This body turns on a welding robot's base and carries the shoulder. Datum: vertical turning axis, z up from the base's mounting face.

- Reducer below: flange top z 205, pilot 160, sixteen M8 on 174; reaches up to z 250.
- Its motor above: 100 square, face z 280, pilot 95, M8 on 115; gear sleeve 32, seal 32 x 47 x 7.
- Shoulder axis: along y at x 155, z 425. Reducer carrier at y -48: pilot 134, twelve M12 on 108. Motor flange at y -1: 148 across, spigot 47.
- The arm's 206 hub turns from y -83 outward. Buffers for it, M12: (-29, -124, 284) facing up, (139, -118, 256) facing +x.
- Fixed drum below: 340 across, top z 180.
- Waist stop: 31 mm sleeved pin, radius 198, z 169 to 199; 340° free travel; rare blows of 25 kN.
- 19 and 11 mm cables rise from radii 142 and 112, and leave toward the arm.
- Peak torques: waist 1,700, shoulder 2,290 N m.
- 400 a year.

The stop's blow picks the metal. 25 kN puts an estimated 235 MPa into the lug's root, which grey iron won't bear, so I take ductile iron. Sand casting suits 400 a year and forms the cable tray and the hollow under it with cores; the casting is parted along the plane y = 0.

Motor and reducer must share an axis although they sit on opposite sides of a 27 mm wall. A 38 mm bore goes through with the reducer's seat, and the motor's pilot is then bored true to it. At the shoulder the 47 mm bore runs right through in the set-up of the carrier's pilot, for the same reason. The carrier's bolts are sunk from the motor's side, with 25 mm of iron under their heads, so the motor's flange covers them.

The lug is 28 mm wide. With the 31 mm sleeve it takes 59 of the 69 mm that 20° leaves at that radius. The skirt ends 2 mm above the drum.

The part in CadQuery (millimetres):

```python
"""Turret."""

import math
import cadquery as cq

SHOULDER_X, SHOULDER_Z = 155, 425
WAIST_POSE = 90
PX = (1, 0, 0)
PY = (0, 1, 0)
NY = (0, -1, 0)
PZ = (0, 0, 1)
NZ = (0, 0, -1)
SIDE = cq.Location(cq.Plane.named("XZ"))  # its z is -y
DRAFT, STOCK, LEAD_IN, BLEND = 1.5, 2, 0.5, 3
TIGHT = 0.01  # a hole is so much under a bearing ring or dowel that is pressed in
RING_LEAD, MARK = 2.4, (3, 1.5)  # the depth of an O-ring's 30 degree lead-in; a zero mark, across and deep
CORD, GROOVE = 2.4, (3, 1.9)  # the O-rings' cord, and the groove in a face that squeezes it by a fifth
PITCH = {3: 0.5, 4: 0.7, 5: 0.8, 6: 1, 8: 1.25, 10: 1.5, 12: 1.75, 16: 2}
TAP_DRILL = {3: 2.5, 4: 3.3, 5: 4.2, 6: 5, 8: 6.8, 10: 8.5, 12: 10.2}
CLEAR = {3: 3.4, 4: 4.5, 5: 5.5, 6: 6.6, 8: 9, 10: 11, 12: 13.5, 16: 18}
COUNTERBORE = {3: 6.5, 4: 8, 5: 10, 6: 11, 8: 14.5, 10: 17.5, 12: 20}


class Cut:
    def __init__(self, kind, way, spots, size, depth):
        self.kind, self.way, self.spots, self.size, self.depth = kind, way, spots, size, depth


def facing(origin, way):
    """The plane at origin that looks along way."""
    way = cq.Vector(way)
    across = cq.Vector(PY if abs(way.x) > 0.9 else PX)
    way = way.normalized()
    return cq.Plane(cq.Vector(origin), across - way * across.dot(way), way)


def ring(centre, way, circle, count, start=0):
    turns = [math.radians(start + 360 * k / count) for k in range(count)]
    plane = facing(centre, way)
    return [plane.toWorldCoords((circle / 2 * math.cos(t), circle / 2 * math.sin(t))).toTuple() for t in turns]


def polar(radius, angle, z=0):
    return (radius * math.cos(math.radians(angle)), radius * math.sin(math.radians(angle)), z)


def shifted(spots, way, by):
    return [(cq.Vector(s) + cq.Vector(way) * by).toTuple() for s in spots]


def level(points, z):
    return [(p[0], p[1], z) for p in points]


def cutter(kind, size, depth):
    """What one feature takes out, below z = 0 (stock: above it)."""
    if kind == "face":
        return prism(box(-size[0] / 2, size[0] / 2, -size[1] / 2, size[1] / 2), 0, depth)
    if kind == "pocket":
        return prism(box(-size[0] / 2, size[0] / 2, -size[1] / 2, size[1] / 2, size[2]), 0, -depth)
    if kind == "groove":
        return turned(box(size[0] / 2, size[1] / 2, -depth, 1))
    r, floor = size / 2, depth if kind == "skim" else -depth
    wall = [(r + LEAD_IN, 0), (r, -LEAD_IN), (r, floor)] if kind == "seat" else [(r, 0), (r, floor)]
    if kind == "lead":
        wall[0] = (r + depth * math.tan(math.radians(30)), 0)
    if kind == "tap":
        wall += [(TAP_DRILL[size] / 2, floor), (TAP_DRILL[size] / 2, floor - 2 * PITCH[size])]
    return turned([(0, 0), *wall, (0, wall[-1][1])])


def machine(body, cuts):
    """Takes the listed features out of the part."""
    for kinds in (("face", "skim", "pocket"), ("seat", "bore"), ("groove", "lead", "spot", "drill", "ream", "tap", "nut")):
        tools = [cutter(c.kind, c.size, c.depth).moved(cq.Location(facing(s, c.way))) for c in cuts if c.kind in kinds for s in c.spots]
        body = body.newObject([body.val().cut(*tools).clean()])
    return body


def zero_mark(spot, way):
    """A drilled dot. Each joint but the shoulder has one on either link, and they face each other at its zero, which tells the motor's turn; the encoder gives the rest."""
    return Cut("drill", way, [spot], *MARK)


def outline(corners, inset=0.0, z=0.0):
    """A closed wire through corners (x, y, radius), listed anticlockwise, moved in by inset."""
    points, runs = [cq.Vector(c[0], c[1], z) for c in corners], []
    for k, (point, corner) in enumerate(zip(points, corners)):
        a, b = (point - points[k - 1]).normalized(), (points[(k + 1) % len(points)] - point).normalized()
        turn = math.atan2(a.cross(b).z, a.dot(b))
        inward = cq.Vector(PZ).cross(a + b).normalized()
        point = point + inward * (inset / math.cos(turn / 2))
        if len(corner) < 3 or not corner[2]:
            runs.append([point])
            continue
        radius = max(corner[2] - math.copysign(1, turn) * inset, 0.5)
        reach = radius * abs(math.tan(turn / 2))
        runs.append([point - a * reach, point + inward * math.copysign(radius / math.cos(turn / 2) - radius, turn), point + b * reach])
    edges = []
    for before, run in zip(runs[-1:] + runs, runs):
        edges.append(cq.Edge.makeLine(before[-1], run[0]))
        if len(run) > 1:
            edges.append(cq.Edge.makeThreePointArc(*run))
    return cq.Wire.assembleEdges(edges)


def box(x0, x1, y0, y1, radius=0):
    return [(x0, y0, radius), (x1, y0, radius), (x1, y1, radius), (x0, y1, radius)]


def prism(corners, z0, z1):
    return cq.Solid.extrudeLinear(outline(corners, z=z0), [], cq.Vector(0, 0, z1 - z0))


def turned(corners):
    """A solid of revolution about z, from corners (r, z, radius)."""
    return cq.Solid.revolve(outline(corners).moved(SIDE), [], 360, cq.Vector(0, 0, 0), cq.Vector(0, 0, 1))


def rounded(solid, edge, end):
    """Rounds the edge of the face at one end."""
    return cq.Workplane(obj=solid).faces(end).edges().fillet(edge).val() if edge else solid


def slab(corners, z0, z1, edge=0, draft=DRAFT, inset=0):
    """A drafted block: the outline at the parting z0, narrower at z1, where its edge is rounded."""
    lean = abs(z1 - z0) * math.tan(math.radians(draft))
    solid = cq.Solid.makeLoft([outline(corners, inset, z0), outline(corners, inset + lean, z1)], True)
    return rounded(solid, edge, ">Z" if z1 > z0 else "<Z")


def lozenge(corners, half, edge=0):
    """The same, drafted both ways from the parting."""
    upper, lower = (slab(corners, 0, side * half, edge) for side in (1, -1))
    return upper.fuse(lower)


def boss(x, y, d, z0, z1, edge=0, draft=DRAFT):
    """A drafted round boss, d across at z0."""
    lean = abs(z1 - z0) * math.tan(math.radians(draft))
    foot = cq.Plane(cq.Vector(x, y, z0), cq.Vector(0.6, 0.8, 0), cq.Vector(0, 0, z1 - z0))
    solid = cq.Solid.makeCone(d / 2, d / 2 - lean, abs(z1 - z0)).moved(cq.Location(foot))
    return rounded(solid, edge, ">Z" if z1 > z0 else "<Z")


def blend(body, solid, radius):
    """Adds a solid to the casting, with a fillet where the two meet."""
    skins = [cq.Compound.makeCompound(s.Shells()) for s in (solid, body.val())]

    def on_both(edge):
        middle = cq.Vertex.makeVertex(*edge.positionAt(0.5).toTuple())
        return all(skin.distance(middle) < 0.005 for skin in skins)

    return body.union(solid).edges().filter(on_both).fillet(radius)


class Cyclo:
    def __init__(self, rim, pilot, carrier, length, flange, circle, count, screw, bolt_circle, bolt, pin_circle):
        self.rim, self.pilot, self.carrier, self.length, self.flange = rim, pilot, carrier, length, flange
        self.circle, self.count, self.screw = circle, count, screw
        self.bolt_circle, self.bolt, self.pin_circle = bolt_circle, bolt, pin_circle


class Servo:
    def __init__(self, pilot, circle, screw):
        self.pilot, self.circle, self.screw = pilot, circle, screw


class Flange:
    def __init__(self, d, circle, screw):
        self.d, self.circle, self.screw = d, circle, screw


RV100 = Cyclo(189, 160, 134, 80, (20, 35), 174, 16, 8, 108, 12, 80)
PIN_FOOT = (6, 9)
WAIST_MOTOR = Servo(95, 115, 8)
INPUT_SEAL = (32, 47, 7)
GEAR_BORE = 38  # the waist's is bored right through with the reducer's seat; the motor's pilot is bored true to it
GREASE_CIRCLE = 122
NIPPLE_R = 84
FACE_RINGS = {RV100: 60}  # bores of the O-rings that keep the grease from the carriers' bolts
SHOULDER_FLANGE = Flange(148, 130, 6)
FLANGE_SUNK = 3


def case_bolts(unit, centre, way):
    return ring(centre, way, unit.circle, unit.count, 180 / unit.count)


def carrier_bolts(unit, centre, way):
    return ring(centre, way, unit.bolt_circle, 12, 15)


def carrier_pin(unit, centre, way):
    return ring(centre, way, unit.pin_circle, 1, 90)


def dowel_holes(way, spots, d, deep):
    """For dowels that go so deep into this piece."""
    return Cut("ream", way, spots, d - TIGHT, deep + 1)


def motor_bolts(motor, centre, way):
    return ring(centre, way, motor.circle, 4, 45)


def reducer_seat(unit, centre, way, thread):
    """The pilot bore and threads for a cycloidal reducer's case, and the grease chamber behind it."""
    deep = unit.length - unit.flange[1]
    return [Cut("seat", way, [centre], unit.pilot, deep - 10), Cut("bore", way, shifted([centre], way, 10 - deep), unit.carrier + 6, 13),
            Cut("lead", way, [centre], unit.pilot, RING_LEAD), Cut("tap", way, case_bolts(unit, centre, way), unit.screw, thread)]


def carrier_seat(unit, centre, way, sunk, grip):
    """The pilot, O-ring groove, pin hole and bolt holes for a cycloidal reducer's carrier."""
    middle = FACE_RINGS[unit] + CORD
    return [Cut("seat", way, shifted([centre], way, sunk), unit.carrier, sunk), Cut("groove", way, [centre], (middle - GROOVE[0], middle + GROOVE[0]), GROOVE[1]),
            dowel_holes(way, carrier_pin(unit, centre, way), *PIN_FOOT), Cut("drill", way, carrier_bolts(unit, centre, way), CLEAR[unit.bolt], grip + 1)]


def flange_screws(flange, centre, way):
    return ring(centre, way, flange.circle, 4)


def flange_seat(flange, centre, way):
    """Face and threads for a motor's flange, and the lead-in of the input gear's seal."""
    return [Cut("skim", way, [centre], flange.d + 4, FLANGE_SUNK + 3), Cut("lead", way, [centre], INPUT_SEAL[1], 1),
            Cut("tap", way, flange_screws(flange, centre, way), flange.screw, 12)]


def grease_way(nipple, way, sunk):
    """A sunk nipple's recess and thread, and the drilling between two of the carrier's bolts to the input gear."""
    return [Cut("spot", way, shifted([nipple], way, sunk), 20, sunk), Cut("tap", way, [nipple], 8, 10), Cut("drill", way, [nipple], TAP_DRILL[8], NIPPLE_R - INPUT_SEAL[1] / 2 + 0.5)]


DRUM_D = 340
DRUM_H = 180
WAIST_Z, CARRIER_GRIP = 170, 25  # the reducer's output face, on the column inside the drum, and the iron under its bolts' heads
LOOP_R = 142
CLIP_SCREW_R = 125
TURRET_CLIP_AT = 150
TRAY_CLIP_AT = 100
CLIP_REACH = 24  # from the tray clip's middle to its screw
WAIST_MARK_AT = 45
SKIRT_Z, TRAY_Z, TRAY_FLOOR, TRAY_TOP, TRAY_HALF = DRUM_H + 2, 207, 219, 278, 175
BARREL_D, BARREL_BACK, BARREL_FRONT, SHOULDER_FACE = 202, -2, 53, 48  # along the shoulder's axis; the reducer's carrier is bolted to SHOULDER_FACE
WAIST_SEAT, WAIST_MOTOR_AT, WAIST_WALL = (0, 0, WAIST_Z + RV100.flange[1]), (0, 0, WAIST_Z + 110), 27
SHOULDER_SEAT, SHOULDER_FLANGE_AT = ((SHOULDER_X, -z, SHOULDER_Z) for z in (SHOULDER_FACE, BARREL_BACK + FLANGE_SUNK))
TRAY_PLAN = [(-120, -TRAY_HALF - STOCK, 4), (150, -TRAY_HALF - STOCK), (152, -96, 10), (174, -60, 30), (177, 0), (174, 60, 40),
             (110, TRAY_HALF, 40), (-120, TRAY_HALF, 30), (-203, 55, 60), (-206, 0), (-203, -55, 60)]
TRAY_NEAR = [(-230, 203), (150, 203), (150, 214), (134, 234, 10), (130, 267, 12), (80, 298, 20), (40, 299, 40), (-70, 283, 20), (-230, 283)]
TRAY_POCKET = [(-113, -162, 8), (-74, -162, 8), (-74, -66), (52, -66, 6), (52, 14), (158, 14, 10), (158, 58, 28), (102, 162, 28), (-113, 162, 18), (-190, 51, 48), (-190, -51, 48)]
WING_Y, WING_STEP = -86, 360
WING = [(-72, 270), (120, 270), (120, 444), (-11, 444, 8), (-11, WING_STEP + 4, 3), (-72, WING_STEP + 4, 8)]
TUNNEL = [(-98, TRAY_FLOOR + 1, 6), (102, TRAY_FLOOR + 1, 6), (104, 256, 6), (68, 278, 6), (-98, 266, 6)]
CONDUIT_D, OUTLET, OUTLET_WAY = 35, (108, -150, 294), (30, -45, 55)  # the conduit leaves the side box's front slope
OUTLET_NECK = 38  # the outlet's boss meets that slope all round
HORN_Z = 336  # the barrel's foot ends blunt beside the arm's hub
SIDE_SCREWS = [(x, -TRAY_HALF, z) for x, z in ((-109, 266), (-109, 216), (44, 285), (116, 252), (116, 220))]
TRAY_SCREWS = [(x, y, TRAY_TOP) for x, y in ((-82, -168.5), (-128, -153), (-196, -30), (-196, 30), (-128, 153))]
SLING_SCREWS = [(x, -78, WING_STEP) for x in (-57, -33)]
SHOULDER_BUMPER, FORWARD_BUMPER = (-29, -124, 284), (139, -118, 256)  # the upper arm's rear edge meets the first, and a boss on its front edge the second
LIFTING_THREAD = (SHOULDER_X, -14, SHOULDER_Z + 100)  # an M12 eye bolt (340 kg) lifts the folded arm here, and comes out before a run; the sling bracket only steadies it
LUG_R, ZERO_LUG = 112, 125  # with the upper arm upright, a gauge pin in that lug enters a hole in the turret
SHOULDER_ZERO = facing((SHOULDER_X, 0, SHOULDER_Z), NY).toWorldCoords(polar(LUG_R, ZERO_LUG + 90, 75)).toTuple()
TURRET_CLIP, TRAY_CLIP = polar(CLIP_SCREW_R, TURRET_CLIP_AT, TRAY_Z), polar(LOOP_R - CLIP_REACH, TRAY_CLIP_AT, TRAY_Z)
WAIST_NIPPLE, SHOULDER_NIPPLE = (0, GREASE_CIRCLE / 2, WAIST_MOTOR_AT[2]), (SHOULDER_X + NIPPLE_R, -34, SHOULDER_Z)  # grease goes in here, and out beyond the reducer
SHOULDER_GREASE = grease_way(SHOULDER_NIPPLE, PX, 18)
TUNNEL_CLIP = (-30, -112, 241)
LEAD_HOLE = (136, -148, 238)  # the built-in welding lead leaves the side box here
WAIST_MOTOR_FACE, WAIST_MOTOR_PILOT = Cut("pocket", PZ, [(-8, 48, WAIST_MOTOR_AT[2] + 3)], (118, 226, 31.5), 3), Cut("bore", PZ, [WAIST_MOTOR_AT], WAIST_MOTOR.pilot, 4)
TRAY_DRAINS = Cut("drill", PY, [(x, TRAY_HALF, TRAY_FLOOR + 5.5) for x in (-58, 70)], 10, 15)  # the open part of the tray drains outward
FLOOR_DRAINS = Cut("drill", NZ, level([(92, 150), (-105, 147), (-180, 0), (-100, -150)], 202), CLEAR[8], 18)  # outside the skirt; they take the fixture's screws too
SKIRT_MARK = zero_mark(polar(DRUM_D / 2 - 3.3, WAIST_MARK_AT + WAIST_POSE, SKIRT_Z + 5), polar(1, WAIST_MARK_AT + WAIST_POSE))
TURRET_DRILLED = [TRAY_DRAINS, SKIRT_MARK, *SHOULDER_GREASE[1:], Cut("drill", PX, shifted([LEAD_HOLE], PX, 6), 22, 42), Cut("ream", NY, [SHOULDER_ZERO], 6, 7)]
TURRET_CUTS = [
    Cut("skim", NZ, [(0, 0, SKIRT_Z)], DRUM_D, 3),
    Cut("skim", NZ, [WAIST_SEAT], BARREL_D + 4, 3),
    *reducer_seat(RV100, WAIST_SEAT, NZ, 18),
    Cut("seat", NZ, shifted([WAIST_MOTOR_AT], NZ, WAIST_WALL), GEAR_BORE, WAIST_WALL + 4),
    FLOOR_DRAINS,
    Cut("nut", NZ, [TURRET_CLIP, TRAY_CLIP], 6, TRAY_FLOOR - TRAY_Z),
    Cut("face", NY, [(10, -TRAY_HALF, 246)], (300, 180), 3),
    Cut("skim", NY, [(SHOULDER_X, -BARREL_FRONT, SHOULDER_Z)], RV100.rim + 3, 3),
    *carrier_seat(RV100, SHOULDER_SEAT, NY, BARREL_FRONT - SHOULDER_FACE, CARRIER_GRIP),
    Cut("seat", NY, [SHOULDER_SEAT], INPUT_SEAL[1], SHOULDER_FACE - BARREL_BACK + 4),
    Cut("tap", NY, SIDE_SCREWS, 5, 10),
    Cut("tap", NY, [TUNNEL_CLIP], 6, 12),
    *flange_seat(SHOULDER_FLANGE, SHOULDER_FLANGE_AT, PY),
    Cut("spot", PY, carrier_bolts(RV100, SHOULDER_FLANGE_AT, PY), COUNTERBORE[RV100.bolt], SHOULDER_FACE - CARRIER_GRIP - BARREL_BACK - FLANGE_SUNK),
    Cut("seat", PZ, shifted([WAIST_MOTOR_AT], NZ, WAIST_MOTOR_PILOT.depth), *INPUT_SEAL[1:]),
    Cut("tap", PZ, motor_bolts(WAIST_MOTOR, WAIST_MOTOR_AT, PZ), WAIST_MOTOR.screw, 17.5),
    Cut("nut", PZ, [WAIST_NIPPLE], 8, WAIST_WALL),
    Cut("pocket", PZ, [(-144, 0, TRAY_TOP + 6)], (138, 374, 9), 6),
    Cut("pocket", PZ, [(-48, -83, WING_STEP + 5)], (72, 56, 9), 5),
    Cut("spot", PZ, shifted([SHOULDER_BUMPER], PZ, 6), 28, 6),
    Cut("nut", PZ, [SHOULDER_BUMPER], 12, 16),
    Cut("tap", PZ, TRAY_SCREWS, 4, 7.5),
    Cut("tap", PZ, SLING_SCREWS, 8, 14),
    Cut("spot", PZ, shifted([LIFTING_THREAD], PZ, 3), 31, 3),
    Cut("tap", PZ, [LIFTING_THREAD], 12, 23.5),
    Cut("spot", PX, shifted([FORWARD_BUMPER], PX, 4), 28, 4),
    Cut("tap", PX, [FORWARD_BUMPER], 12, 18),
    SHOULDER_GREASE[0],
]


def turret_blank():
    plan = prism(TRAY_PLAN, 190, 310)
    blank = (
        cq.Workplane(obj=slab(TRAY_NEAR, 0, TRAY_HALF + 5, draft=1.2).moved(SIDE))
        .union(slab(box(-230, 190, 203, 283), 0, -TRAY_HALF - 5, draft=1.2).moved(SIDE))
        .union(slab(box(100, 190, 203, 283), 0, 96, draft=1.2).moved(SIDE))
        .intersect(plan)
        .union(cq.Workplane(origin=(0, 0, SKIRT_Z - STOCK)).circle(DRUM_D / 2 - 3.5).extrude(32))
        .union(lozenge(box(160, 212, SKIRT_Z + 2, 236, 5), 14, 2).moved(SIDE))  # the waist's stop lug, for whose blow the turret is of ductile iron (EN-GJS-500-7)
        .union(lozenge(box(-210, -196, 207, 274, 3), 46, 1.5).moved(SIDE))  # raised panels on the tray's back and on its near corner
        .union(slab(box(-171, -123, 204, 228, 6), 0, 190, draft=1.2).moved(SIDE).intersect(plan.moved(cq.Location((0, -6, 0)))))
    )
    wing = (  # the upright's wing, with its pocket and the recess round the hub
        cq.Workplane(obj=slab(WING, 0, -WING_Y, 2).moved(SIDE))
        .cut(slab([(-46, 304, 4), (24, 304, 4), (-8, 341, 4), (-46, 341, 4)], 5 - WING_Y, 76, 2, 5).moved(SIDE))
        .cut(slab([(0, 358, 8), (52, 303, 8), (140, 303), (140, 470), (62, 470)], 5 - WING_Y, 74, BLEND, 5).moved(SIDE))
    )
    blank = blank.union(wing)
    for face in (BARREL_FRONT + STOCK + 1, BARREL_BACK - STOCK):
        blank = blank.union(boss(SHOULDER_X, SHOULDER_Z, BARREL_D + 2, 0, face, 2).moved(SIDE))
    blank = blend(blank, boss(0, 0, CONDUIT_D + 17, -OUTLET_NECK, 0, 1).moved(cq.Location(facing(OUTLET, OUTLET_WAY))), 1)
    for face in (70, -2):  # the barrel's foot
        blank = blank.union(slab([(56, 230), (174, 230), (241, 378), (56, 420)], 0, face, 1.5).moved(SIDE))
    return (
        blank.union(slab(box(110, FORWARD_BUMPER[0] + 5, 238, 274, 5), 0, 134, 1, 1.2).moved(SIDE))  # the forward bumper's pad
        .cut(boss(SHOULDER_X, SHOULDER_Z, BARREL_D + 11, 5 - WING_Y, BARREL_FRONT + STOCK, 2).moved(SIDE))  # the reducer's case and the arm's hub turn in here
        .cut(slab(box(200, 250, HORN_Z, 390), 5 - WING_Y, BARREL_FRONT + STOCK).moved(SIDE))
    )


def turret_room():
    """The tray, the well of the waist motor, the cable tunnel and the hollow for the waist's reducer."""
    return (
        cq.Workplane(obj=prism(TRAY_POCKET, TRAY_FLOOR, 292))
        .union(prism(box(-100, 52, -66, 10, 6), 270, 455))
        .union(prism([(40, -102, 6), (130, -102, 6), (162, -56, 20), (162, 30), (40, 30)], TRAY_FLOOR, 266))
        .union(prism([(68, 250), (160, 250), (162, 288, 20), (188, 314, 3), (126, 322, 40), (68, 360, 5)], -20, 46).moved(SIDE))
        .cut(cq.Workplane(origin=(0, 0, TRAY_Z)).circle(BARREL_D / 2).extrude(WAIST_MOTOR_AT[2] + STOCK - TRAY_Z))
        .cut(prism(box(-84, -76, 40, 170), TRAY_FLOOR - 1, TRAY_FLOOR + 11))  # a dam keeps the open part's dirt from the harness's opening
        .union(prism(TUNNEL, -TUNNEL_CLIP[1], TRAY_HALF + 12).moved(SIDE))
        .union(cq.Workplane(facing(OUTLET, OUTLET_WAY)).workplane(offset=-48).circle(CONDUIT_D / 2 + 3).extrude(50))
        .union(prism([(-153, -22, 10), (-118, -100, 10), (-84, -74, 10), (-111, -14, 10), (-111, 26, 10), (-153, 26, 10)], TRAY_Z - 5, TRAY_FLOOR + 5))
        .union(turned([(0, 170), (158, 170), (158, TRAY_Z, 3), (BARREL_D / 2, TRAY_Z), (BARREL_D / 2 - 1, 203), (77, 203), (76, 237, 3), (67, 237), (66, 250, 3), (0, 250)]))
    )


turret = turret_blank().cut(turret_room())
result = machine(turret, [*TURRET_DRILLED, WAIST_MOTOR_FACE, WAIST_MOTOR_PILOT, *TURRET_CUTS])
```
